Where the 68 mm body tube of a folding quadcopter meets its head, a ring must cover the joint and the flush screws 120 mm above the tube's rim, which is the datum. The tube ends at 127 mm with a 1.5 mm chamfer at 45°; inside stands a hub ring 61.6 mm across, with M2 inserts at 145 mm on 22.5° and every 90°, and above sits a cap whose wall comes down to 134.3 mm on four 45° arcs starting at 45° and every 90°, leaving the arcs between, up to 150 mm, to this part. At 45° and every 90° an open arm stands out under the ring, its taped top at 112.5 mm; from it three 1.7 mm motor leads, side by side, rise past the tube out to radius 34.2, and a USB-C opening 18 mm wide starts at 144.6 mm at the front (270°); it is used outdoors, carries only handling loads, and is made 300 times a year.

Handling loads allow a thin ring, so the lower skirt is 1.6 mm thick and slips over the tube with 0.2 mm a side. It is ABS, filament-printed on its lower edge with the tabs up. It rests on the tube's chamfer by a matching 45° cone, which locates it and prints without support.

Four wall tabs, 3 mm thick and 16 mm high, fill the arcs that the cap leaves free, with 0.3 mm seams. Each takes one recessed M2 screw into the hub, so the ring is held without a fastener in the skirt. Inside, four ways 6.4 mm wide and cut out to radius 34.6 pass the motor leads and leave 1.2 mm of wall outside their middle. Their lower ends are flared so that the leads aren't caught as the ring goes down; at the corners of the flare the wall thins to 0.76 mm. The front tab is cut for the USB opening. A narrow groove round the top edge and two fine seams at the front complete the outside.

CAD program (CadQuery, mm):

```python
"""Collar."""

import math
import cadquery as cq

TUBE_D, TUBE_BORE, TUBE_TOP = 68, 62, 127
TUBE_R, BORE_R = TUBE_D / 2, TUBE_BORE / 2
PLAY = 0.2  # a side, between printed pieces
SEAM = 0.3
ARM_ANGLES = (45, 135, 225, 315)
STAVE_ANGLES = (0, 90, 180, 270)
M2_CLEAR = 2.4
CARRIER_R = BORE_R - PLAY
COLLAR_D, COLLAR_Z, COLLAR_TOP = 71.6, 113.5, 134
COLLAR_GAP, COLLAR_GAP_DEPTH, COLLAR_LINE_X = 0.8, 0.6, 8.3  # the gap is two beads wide
COLLAR_SEAT = 1.5  # 45 degree seat on the tube
LEAD_WAY_W, LEAD_WAY_R = 6.4, 34.6
TAB_TOP, TAB_ARC = 150, 45
CAP_TOP, LID_T = 158, 2.4
LID_UNDER = CAP_TOP - LID_T
CAP_SCREW_Z, CAP_SCREW_R, CAP_SCREW_RECESS = 145, 32, 4.2
CAP_SCREW_ANGLES = tuple(TAB_ARC / 2 + TAB_ARC * k for k in range(8))
WINDOW_W, WINDOW_Z = 18, 144.6  # passes a USB-C plug of 12.4 x 6.5


def polar(r, angle):
    return r * math.cos(math.radians(angle)), r * math.sin(math.radians(angle))


def facing(angle, r, z=0):
    """The plane that looks outward at that bearing: x runs round the tube, y up."""
    return cq.Plane(origin=(*polar(r, angle), z), xDir=(*polar(1, angle + 90), 0), normal=(*polar(1, angle), 0))


def upright(angle, r=0, z=0):
    """The plane through the tube's axis at that bearing: x runs outward, y up."""
    return cq.Plane(origin=(*polar(r, angle), z), xDir=(*polar(1, angle), 0), normal=(*polar(1, angle - 90), 0))


bore = TUBE_R + PLAY
collar = (
    cq.Workplane("XZ")
    .polyline([
        (bore + SEAM, COLLAR_Z),
        (COLLAR_D / 2, COLLAR_Z),
        (COLLAR_D / 2, COLLAR_TOP - SEAM),
        (COLLAR_D / 2 - SEAM, COLLAR_TOP),
        # The gap that parts it from the wall above
        (TUBE_R + COLLAR_GAP, COLLAR_TOP),
        (TUBE_R + COLLAR_GAP, COLLAR_TOP - COLLAR_GAP_DEPTH),
        (TUBE_R, COLLAR_TOP - COLLAR_GAP_DEPTH),
        (TUBE_R, TAB_TOP),
        (BORE_R, TAB_TOP),
        (BORE_R, TUBE_TOP - COLLAR_SEAT + TUBE_R - BORE_R),
        (bore, TUBE_TOP - COLLAR_SEAT - PLAY),
        (bore, COLLAR_Z + SEAM),
    ])
    .close()
    .revolve(360, (0, 0, 0), (0, 1, 0))
)

# The interlocking wall tabs of collar and cap, half a seam short at each side
gap = math.degrees(SEAM / 2 / TUBE_R)
for a in STAVE_ANGLES:
    start, end = a + TAB_ARC - gap, a + 90 + gap
    collar = collar.cut(
        cq.Workplane("XY", origin=(0, 0, COLLAR_TOP))
        .polyline([(0, 0), polar(TUBE_D, start), polar(TUBE_D, (start + end) / 2), polar(TUBE_D, end)])
        .close()
        .extrude(TAB_TOP - COLLAR_TOP + 1)
    )

# Two fine seams down its front
line_angle = math.degrees(math.asin(2 * COLLAR_LINE_X / COLLAR_D))
collar = collar.cut(
    cq.Workplane("XY", origin=(0, 0, COLLAR_Z))
    .pushPoints([polar(COLLAR_D / 2, 270 + side * line_angle) for side in (1, -1)])
    .circle(PLAY)
    .extrude(COLLAR_TOP - COLLAR_Z)
)

# Ways for the motor leads, flared where they enter
for a in ARM_ANGLES:
    collar = collar.cut(
        cq.Workplane(upright(a))
        .polyline([
            (CARRIER_R - 1, COLLAR_Z),
            (LEAD_WAY_R + SEAM, COLLAR_Z),
            (LEAD_WAY_R, COLLAR_Z + 2 * SEAM),
            (LEAD_WAY_R, TUBE_TOP),
            (CARRIER_R - 1, TUBE_TOP + 5),
        ])
        .close()
        .extrude(LEAD_WAY_W / 2, both=True)
    )

for a in CAP_SCREW_ANGLES[0::2]:
    seat = facing(a, CAP_SCREW_R, CAP_SCREW_Z)
    collar = collar.cut(cq.Workplane(seat).circle(M2_CLEAR / 2).extrude(4, both=True))
    collar = collar.cut(cq.Workplane(seat).circle(CAP_SCREW_RECESS / 2).extrude(4))

collar = collar.cut(
    cq.Workplane("XZ", origin=(0, -(BORE_R - 3), WINDOW_Z))
    .box(WINDOW_W, LID_UNDER - WINDOW_Z, 7, centered=(True, False, False))
)

result = collar
```
